In a motor's holding brake, springs press this plate against a friction disc, and a magnet pulls it back by 0.2 mm.

From the motor's axis:
- Magnet face: inner pole 62 to 83 mm diameter, coil to 110 mm, outer pole to 138 mm.
- Eight springs of 180 N press on a 124 mm circle, at 22.5° and every 45°.
- Four fixed 9 mm posts on the same circle, at 45° and every 90°, guide the plate and take its torque of 28.5 N m.
- Disc on the other side: friction ring 86 to 112 mm.
- A 62 mm bearing must pass through the middle at assembly.
- A cable duct lies across the top, 64.3 mm above the axis.
- The housing's bore is 156 mm.
- Thickness must be held closely, as it sets the air gap.
- 2,000 a year.

The plate is part of the magnet's circuit as well as a friction face, so it is mild steel, laser-cut from 8 mm plate. Grinding at least 0.1 mm off each side makes it flat and sets 7.8 mm. Ordinary 8 mm plate may be 0.3 mm or more too thin, and would then not clean up at 7.8 mm, so the plate must be ordered with no minus tolerance on its thickness.

That thickness suits the flux. Where the flux leaves the inner pole, at 83 mm diameter, the section is π x 83 x 7.8 = 2,030 mm², close to the 2,190 mm² of pole that the plate covers.

The outside matches the magnet's 138 mm. The bore is 64 mm, so the bearing passes. A flat 64 mm above the axis clears the cable duct.

Four slots, 9.3 mm wide and open to the rim, slide on the posts. Each takes 28.5 / 0.062 / 4 = 115 N. They begin at 57.3 mm radius, just outside the disc's 56 mm, so they cut nothing from the friction face.

The part in build123d (millimetres):

```python
"""Brake armature."""

import math
from build123d import *

BRAKE_D = 138
BRAKE_FLAT = 64
BRAKE_PCD = 124
ARMATURE_T = 7.8
ARMATURE_BORE = 64
SPACER_D = 9
SPACER_PLAY = 0.3


def polar(radius, degrees):
    return radius * math.cos(math.radians(degrees)), radius * math.sin(math.radians(degrees))


def on_circle(diameter, count, start=0):
    return [polar(diameter / 2, start + 360 * k / count) for k in range(count)]


BRAKE_SCREWS = on_circle(BRAKE_PCD, 4, 45)  # the centres of the four posts, which are called spacers here


def brake_outline(bore):
    with BuildSketch() as outline:
        Circle(BRAKE_D / 2)
        with Locations((0, BRAKE_FLAT)):
            Rectangle(BRAKE_D, BRAKE_D, align=(Align.CENTER, Align.MIN), mode=Mode.SUBTRACT)
        Circle(bore / 2, mode=Mode.SUBTRACT)
    return outline.sketch


with BuildPart() as armature:
    with BuildSketch() as outline:
        add(brake_outline(ARMATURE_BORE))
        with PolarLocations(BRAKE_PCD / 2 + SPACER_D / 2, len(BRAKE_SCREWS), 45):  # it slides on the spacers, which take its torque
            SlotCenterToCenter(SPACER_D, SPACER_D + SPACER_PLAY, mode=Mode.SUBTRACT)
        fillet([v for v in outline.vertices() if abs(math.hypot(v.X, v.Y) - BRAKE_D / 2) < 0.01], 1)
    extrude(amount=ARMATURE_T)

result = armature.part
```
